On the inside of an exoskeleton's thigh we need one part that leads a cable out of the thigh plate, shields its slack and holds a padded thigh band. Distances run down the thigh from the hip axis, heights from the plate's inner face.

- Plate: M4 threads at 89 mm, 20 either side of the middle. The 6 mm cable comes through a 30 x 18 mm window at 77 mm.
- Lower thigh: 120 wide and 32.5 high, it slides for length setting and comes up to 105 mm.
- Band: four M4 screws in a 60 x 28 mm rectangle centred at 140 mm.
- Hip housing, fixed: its round part has a radius of 60 mm about the hip axis and reaches height 32.5.
- Waist bar, fixed: at heights 29 to 39. With the thigh 110° forward, its lower front corner is 47 mm ahead of and 61 above the hip axis, measured before its rounding of 4 mm radius. Keep a finger's gap of 25 mm.

The band pulls 320 N forwards or back, half the hip's peak torque. 40 a year, for both legs.

The band's pull makes this a structural part, so I mill it from 6061-T6. The pull acts 51 mm below the two fixing screws, which are 40 mm apart; each sees about 440 N sideways, well within an M4's shear strength.

A solid block from 62 to 100 mm stands on the thigh plate. From it a 7 mm plate reaches down to 170 mm, 33 mm above the thigh's face, so the lower thigh slides beneath with 0.5 mm to spare. This plate has the band's four M4 threads and a 46 x 45 mm opening.

A channel 24 mm wide runs into the block over the window and lets the cable turn down under the plate.

The nose tapers from 70 to 18 mm. With the thigh fully forward its flank then stays 26 mm from the waist bar's corner; a square nose would come within about 7 mm.

The fixing screws sit in deep counterbores with 7 mm left below the heads, so M4 x 16 is long enough.

The part in CadQuery (millimetres):

```python
"""Cable guide. Leads the knee cable out of the upper thigh, shields its slack and carries the thigh band."""

import math
import cadquery as cq

CLEARANCE = {2: 2.4, 3: 3.4, 4: 4.5, 5: 5.5, 6: 6.6}  # ISO 273 medium
COUNTERBORE = {3: 6, 4: 7.5, 5: 9, 6: 10.5}
GUIDE_WIDTH, GUIDE_Y, GUIDE_Z, GUIDE_SCREWS = 70, (-62, -100, -170), (33, 40), [(20, -89), (-20, -89)]
GUIDE_NOSE = 18
GUIDE_WAY = 24
BAND_Y = -140
BAND_TILT = 25
BAND_SCREWS = 66


def polar(r, angle):
    return r * math.cos(math.radians(angle)), r * math.sin(math.radians(angle))


def panel(x0, x1, y0, y1, z0, z1, r=0):
    body = (
        cq.Workplane("XY", origin=((x0 + x1) / 2, (y0 + y1) / 2, z0))
        .rect(abs(x1 - x0), abs(y1 - y0))
        .extrude(z1 - z0)
    )
    return body.edges("|Z").fillet(r) if r else body


BAND_HOLES = [polar(s * BAND_SCREWS / 2, tilt) for tilt in (BAND_TILT, -BAND_TILT) for s in (1, -1)]

half, (top, block, end), (under, face) = GUIDE_WIDTH / 2, GUIDE_Y, GUIDE_Z
outline = [(GUIDE_NOSE / 2, top), (-GUIDE_NOSE / 2, top), (-half, block), (-half, end), (half, end), (half, block)]

result = (
    cq.Workplane("XY")
    .polyline(outline)
    .close()
    .extrude(face)
    .edges("|Z")
    .fillet(6)
    .cut(panel(-GUIDE_WIDTH, GUIDE_WIDTH, end, block, 0, under))
    .cut(panel(-GUIDE_WAY / 2, GUIDE_WAY / 2, end, top - 5, 0, under, 8.5))
    .cut(panel(-23, 23, end + 7, end + 52, under, face, 3.2))
    .copyWorkplane(cq.Workplane("XY", origin=(0, 0, face)))
    .pushPoints(GUIDE_SCREWS)
    .cboreHole(CLEARANCE[4], COUNTERBORE[4], face - 7)
    .copyWorkplane(cq.Workplane("XY", origin=(0, BAND_Y, face)))
    .pushPoints(BAND_HOLES)
    .hole(4, face - under)
)
```
